This link joins the shoulder of a six-axis robot arm to its elbow. Take the lower joint's seat face as zero; the elbow's seat faces it 285 mm higher. Each seat lies in a collar of 103 mm bore, 11.5 mm deep, on a 114 mm housing. Ten countersunk M4x10 screws enter each collar radially, 5.8 mm from the seat and 36° apart, and a 3 mm dowel hole lies midway between two of them, 47.5 mm off the axis, toward +X below and −X above. The link sees 200 N m of bending when the arm starts or stops, and its weight loads the shoulder. Five thin wires with plugs run through it, a conduit clamp grips it near the middle, and the folding forearm, 73 mm thick, passes 124 mm from its axis. It gets wiped and knocked; 500 a year.

The link must be stiff, light and hollow, with wide ends and a slimmer middle. Turned from 114 mm bar it would start at 7.9 kg, most of it chips. I cast it in A356 in a permanent mould, round a sand core that needs no draft, so the bore stays parallel.

The middle is 82 mm across with 4.5 mm wall. At 200 N m the stress is 200,000 × 41/825,000 = 10 MPa, so stiffness and castability set the wall, not strength. The straight middle gives the clamp a round seat. Both ends flare to 114 mm, flush with the housings.

Only the ends need accuracy. Their spigots are milled to 102.98 mm, 12 mm long. The mouths are 86 mm wide, which lets the plugs through and leaves 8.5 mm of wall for the ten M4 threads. A dowel pressed into each end face sets the angle between the joints. Outside, the casting is painted.

CAD program (build123d, mm):

```python
"""Upper arm."""

import math
from collections import namedtuple
from types import SimpleNamespace
from build123d import *

UPPER_ARM = 425
SEAM_FIT = 0.01  # off the radius of a seam's spigot
LARGE = SimpleNamespace(
    name="Large", r=57, front=-60, neck=70, blend=10, ring=12, rim=54, slope=11,
    top=96, crown=6, cap_taper=3.4, cap_corner=5, cap_wall=2.4, bead=3.5, well=3.15, cap_posts=(90, 210, 330), clock=0,
    collar=55.5, pilot=51.5, throat=44, dowel_at=47.5, m=4, seam_screws=10, seam_screw=10,  # collar
    gear=55, seat=-29, gear_length=23.5, gear_circle=51, gear_screws=12, gear_screw=35,  # size 25 gear
    spline=42.5, spline_width=10, pitch=31.75, out_circle=38.5, out_screws=16, out_screw=25, glands=(46.5, 34.5),  # its output
    journal=15, wave=16, land=17.5, middle=16.5, brake_seat=14, shaft_bore=11.75, shoulder=13,  # motor shaft
    bearing=21, bearing_width=7, bulkhead=-19, seal=3.5, shim=20, hub=7, tube=10, tube_stock=22.225, tube_bore=8.5, tube_bearing=13.5,
    stator=42.5, shrink=0.05, stack=(-12, 6), winding=5.5, air_gap=31.5, rotor_bore=25.5,
    room=53.5, shield=(15, 22), shield_screws=(75, 180, 285), fine=3, shield_screw=12,
    brake=36, brake_length=12.5, brake_circle=32.5, brake_screw=14, flat=0.7, track=(17, 24.5), set_screw=3,
    post_circle=47, posts=(90, 210, 330), post_lengths=(22, 12, 20), plate=6, board=51,
    notch=42, notch_width=14, ways=dict(bus=343, motor=140, encoder=265, brake=45), neck_way=-4.75, lane=0,  # cable ways
    leg_pitch=7, leg=(10, -16.2, -24.4), peg=3, motor_pegs=(-10.05, 5.7),  # the bridge's transistors and shunts, and the pegs, from the Mega-Fit motor socket's pins
    onward="+48V", phase_pin=4, gauge=14, lead_pitch=2.5, amps=16, leads=dict(J1=77, J2=46, J3=72, J4=74, J5=69, J6=56, J7=57, J8=34),  # wires and their lengths
    plugs=dict(J1=(40, 11, 90), J2=(21, -20, 90), J3=(2, 25, 90), J4=(22, 23, 0), J5=(-11, -33, 0), J6=(3, -33, 0), J7=(43, -1, 90), J8=(20, -36, 0)),  # x, y and turn
    bus=dict(tube=[(2, 0, 12), (14, 0, 20), (30, -3, 21), (37, -13, 18)], J1=[(44, -11, 14), (41, 0, 23)], J2=[(30, -29, 10), (23, -26, 24)],
             J7=[(44, -7, 14)], J8=[(29, -31, 9), (22, -34, 14)], J3=[(-37, 27, 5)]),  # ways over the board
    pair=dict(by="Mini-Fit 2x3", at=(76, 0, -8), joint=(92, (58, -20, 8), (68, -30, -5)), link=(125, (108, 10, 28), (88, 30, 2))),  # the plug pair in the neck, and its two tails
)
SMALL = SimpleNamespace(
    name="Small", r=37, front=-48, neck=42, blend=7, ring=10, rim=28, slope=21,
    top=70, crown=5, cap_taper=1.8, cap_corner=4.5, cap_wall=2, bead=3, well=3.5, cap_posts=(150, 330), clock=30,
    collar=35.5, pilot=32, throat=25.5, dowel_at=28.7, m=3, seam_screws=8, seam_screw=8,  # collar
    gear=35, seat=-28, gear_length=16, gear_circle=32, gear_screws=8, gear_screw=25,  # size 14 gear
    spline=25, spline_width=6.5, pitch=17.8, out_circle=22, out_screws=8, out_screw=18, glands=(29, 19.5),  # its output
    journal=8.5, wave=9.5, land=11, middle=9.8, brake_seat=8, shaft_bore=6.75, shoulder=-3,  # motor shaft
    bearing=13, bearing_width=5, bulkhead=-21.5, seal=3, shim=11, hub=4, tube=6, tube_stock=12.7, tube_bore=4.75, tube_bearing=9,
    stator=25, shrink=0.04, stack=(-16.5, -8.5), winding=4, air_gap=17.5, rotor_bore=13,
    room=34, shield=(-1.5, 4), shield_screws=(45, 180, 255), fine=2.5, shield_screw=10,
    brake=23, brake_length=11, brake_circle=20, brake_screw=12, flat=0.4, track=(10.25, 17), set_screw=2,
    post_circle=28.5, posts=(60, 150, 240, 330), post_lengths=(20, 11, 15), plate=5.5, board=32,
    notch=26, notch_width=10, ways=dict(bus=346, motor=112, encoder=195, brake=285), neck_way=-8, lane=1.8,  # cable ways; bus and tool line share the tube
    leg_pitch=4.6, leg=(5.2, -10.5, -15.7), peg=1.7, motor_pegs=(-7.18, 2.5),  # the bridge's transistors and shunts, and the pegs, from the Nano-Fit motor socket's pins
    onward="+48V_FUSED", phase_pin=1, gauge=22, lead_pitch=1.5, amps=5, leads=dict(J1=67, J2=27, J3=74, J4=63, J5=53, J6=46, J7=71, J8=40),  # wires and their lengths
    plugs=dict(J1=(20.5, -8.25, 90), J2=(12.5, 5, 270), J3=(3.5, 15.5, 180), J4=(-1, -22.5, 0), J5=(-22, 1, 90), J6=(-18, -11, 90), J7=(12.3, 12, 0), J8=(-1, -15, 0)),  # x, y and turn
    bus=dict(tube=[(0, 0, 9), (-1, 6, 17), (6, 13, 19), (15, 9, 19), (22, -1, 18), (22, -7, 15)], J1=[(28.5, -3, 6), (28, 8, 6), (24.5, 15.5, 5)], J2=[(18, -19, 5), (14, -20, 3)],
             J7=[(27, -3, 11), (23, 9, 14), (15, 13, 14)], J8=[(17, -21, 6), (11, -20, 11), (2, -15, 14)], J3=[(-14, 26, 5), (-19, 20, 4)]),  # ways over the board
    pair=dict(by="Nano-Fit 2x3", at=(50, 0, -6), joint=(74, (37, -4, -2), (42, -19, -6)), link=(100, (84, 6, 22), (62, 20, -2))),  # the plug pair in the neck, and its two tails
)
BOARD = 1.6
DOWEL, DOWEL_LENGTH = 3, 8  # clocks each seam
THIN_BEARING = 4  # width of the cable tube's bearing
WAVE_WASHER = 1  # fitted height, under the front bearing's sliding outer ring
SHIM = 1.5
TRACK_HUB = 3.2
READ_GAP = 0.4
HEAD_HEIGHT = 3
for s in (LARGE, SMALL):
    s.seam = s.front - s.ring  # the output flange's face
    s.out = s.seat - s.gear_length - 0.5 - s.spline_width  # the circular spline's face
    s.nose = s.out - s.bearing_width  # the outer face of the front bearing
    s.tube_stop = s.nose - WAVE_WASHER
    s.hub_end = s.seam - s.hub
    s.screw_height = s.ring / 2 - 0.2  # seam screws above the collar's root
    s.plate_z = s.shield[1] + s.post_lengths[0]
    s.board_z = s.plate_z + s.plate + s.post_lengths[1]
    s.tube_end = s.board_z + BOARD + 1
    s.boss_z = s.board_z + BOARD + s.post_lengths[2]
    s.motor_track = s.plate_z - HEAD_HEIGHT - READ_GAP
    s.out_track = s.plate_z + s.plate + HEAD_HEIGHT + READ_GAP
    s.shim_z = s.motor_track - TRACK_HUB - SHIM  # the end of the brake hub
    s.tail, s.tube_tail = s.brake_seat - 0.3, s.tube - 0.2  # shaft and cable tube under the encoder hubs
    s.rear = s.shoulder + s.bearing_width  # the back of the rear bearing
    s.tube_z = s.plate_z + s.plate + 0.5 - THIN_BEARING  # the floor of the tube bearing's seat
    s.cap_screws = [angle + s.clock for angle in s.cap_posts]
    s.lead = (s.stator + s.air_gap) / 2  # where the phases leave the winding
ARM_R, ARM_WALL, ARM_FLARE, ARM_MOUTH = 41, 4.5, 44, 43
ARM_LENGTH = UPPER_ARM - 2 * LARGE.neck
THREAD = {2: 0.4, 2.5: 0.45, 3: 0.5, 4: 0.7, 5: 0.8, 6: 1, 8: 1.25, 12: 0.75}  # pitch; M12 is a fine panel thread
POINT = 0.3  # a drill's point, in diameters
FLIP = Rot(180, 0, 0)
Holes = namedtuple("Holes", "kind d depth places through head sink", defaults=(False, None, None))


def even(count, start=0):
    return [start + k * 360 / count for k in range(count)]


def polar(angle, radius, z=0):
    return Rot(0, 0, angle) * Pos(radius, 0, z)


def radial(radius, angles, z):
    return [polar(a, radius, z) * Rot(0, 90, 0) for a in angles]


def corners(points):
    """An outline whose corners (a, b, c) are chamfered by c."""
    out = []
    for k, p in enumerate(points):
        for q in (points[k - 1], points[(k + 1) % len(points)]) if len(p) == 3 else [None]:
            t = p[2] / math.dist(p[:2], q[:2]) if q else 0
            out.append((p[0] + t * (q[0] - p[0]), p[1] + t * (q[1] - p[1])) if q else p)
    return out


def turned(points, mode=Mode.ADD, at=Location()):
    """Revolves a half section (radius, z) about the Z axis of at."""
    with BuildSketch(Plane.XZ) as half:
        Polygon(*corners(points), align=None)
    revolve(half.sketch.moved(at), at.z_axis, mode=mode)


def pilot_hole(holes):
    """Diameter and full depth of the drill that goes first."""
    if holes.kind == "tap":
        d = holes.d - THREAD[holes.d]
        return round(d, 2 if d < 3 else 1), holes.depth + (0 if holes.through else 2 * THREAD[holes.d])
    return (holes.d - 0.2, holes.depth + 0.55 * (not holes.through)) if holes.kind == "ream" else (holes.d, holes.depth)


def drill(*patterns):
    for holes in patterns:
        r, (core, deep) = holes.d / 2, pilot_hole(holes)
        mouth = [(r, 0.2)]
        if holes.head:
            mouth = [(holes.head[0] / 2, 0.2), (holes.head[0] / 2, -holes.head[1]), (r, -holes.head[1])]
        if holes.sink:
            mouth = [(holes.sink / 2 + 0.2, 0.2), (r, r - holes.sink / 2)]
        floor = [(core / 2, -holes.depth), (core / 2, -deep)] if deep > holes.depth else []
        with BuildPart() as cutter:
            turned([(0, 0.2), *mouth, (r, -holes.depth), *floor, (0, -deep - (0 if holes.through else POINT * core))])
        with Locations(*holes.places):
            add(cutter.part, mode=Mode.SUBTRACT)


def seam_angles(s):
    return even(s.seam_screws, 180 / s.seam_screws)


def spigot_holes(s, at, bore=None):
    places = [at * p for p in radial(s.pilot - SEAM_FIT, seam_angles(s), s.screw_height)]
    depth = s.pilot - bore + 0.5 if bore else s.seam_screw - (s.collar - s.pilot) + 1.5
    return dict(seam=Holes("tap", s.m, depth, places, bool(bore)),
                dowel=Holes("ream", DOWEL - 0.02, DOWEL_LENGTH / 2, [at * Pos(s.dowel_at, 0, 0) * FLIP]))


ARM_ENDS = (Location(), Pos(0, 0, ARM_LENGTH) * Rot(0, 180, 0))


def upper_arm_skin():
    with BuildPart() as skin:
        with BuildSketch(Plane.XZ):
            with BuildLine():
                edge = (LARGE.r, LARGE.ring + 1.5)
                Polyline((0, LARGE.ring), (LARGE.r, LARGE.ring), edge)
                TangentArc((ARM_R, ARM_FLARE), edge, tangent=(0, -1))
                mirror(about=Plane.XZ.offset(-ARM_LENGTH / 2))
                Line((ARM_R, ARM_FLARE), (ARM_R, ARM_LENGTH - ARM_FLARE))
                Line((0, LARGE.ring), (0, ARM_LENGTH - LARGE.ring))
            make_face()
        revolve(axis=Axis.Z)
    return skin.part


def upper_arm_room(past=0):
    end = [(0, -past), (ARM_MOUTH, -past), (ARM_MOUTH, LARGE.ring + 3), (ARM_R - ARM_WALL + 1.5, 28), (ARM_R - ARM_WALL, ARM_FLARE)]
    return end + [(r, ARM_LENGTH - z) for r, z in end[::-1]]


def arm_spigot_section():
    return [(0, 0), (LARGE.pilot - SEAM_FIT, 0, 0.6), (LARGE.pilot - SEAM_FIT, LARGE.ring), (0, LARGE.ring)]


LARGE.units = dict(
    gear=("strain wave reducer, high-torque hat unit 25 with crossed roller bearing, 100 to 1, 87 N m, peak 204 N m, input bore 32 H6 with two flats", (150, 520, 350, 190, 110)),
    motor=("frameless torque motor 85 x 18, bore 51, 48 V, 1.9 N m, 3100 rpm", (228, 195, 156)),
    brake=("thin spring-applied brake 2 N m, 48 V 7 W, splined hub, bore 28 with two flats", (190, 42, 18, 30)),
    bearing=("sealed thin section bearing 6806-2RS, 30 x 42 x 7", 24), tube=("thin section bearing 6704, 20 x 27 x 4", 6), track=14, shim=7.5, rated=87, peak=200, speed=180)
SMALL.units = dict(
    gear=("strain wave reducer, high-torque hat unit 14 with crossed roller bearing, 100 to 1, 10 N m, peak 36 N m, input bore 19 H6 with two flats", (38, 160, 70, 42, 22)),
    motor=("frameless torque motor 50 x 8, bore 26, 48 V, 0.25 N m, 5000 rpm", (40, 43, 32)),
    brake=("thin spring-applied brake 0.3 N m, 48 V 4 W, splined hub, bore 16 with two flats", (60, 16, 6, 13)),
    bearing=("sealed thin section bearing 6803-2RS, 17 x 26 x 5", 8), tube=("thin section bearing 6701, 12 x 18 x 4", 3), track=8, shim=2.1, rated=10, peak=36, speed=225)

with BuildPart() as arm:
    add(upper_arm_skin())
    for end in ARM_ENDS:
        turned(arm_spigot_section(), at=end)
    turned(upper_arm_room(), Mode.SUBTRACT)
    for end in ARM_ENDS:
        drill(*spigot_holes(LARGE, end, ARM_MOUTH).values())

result = arm.part
```
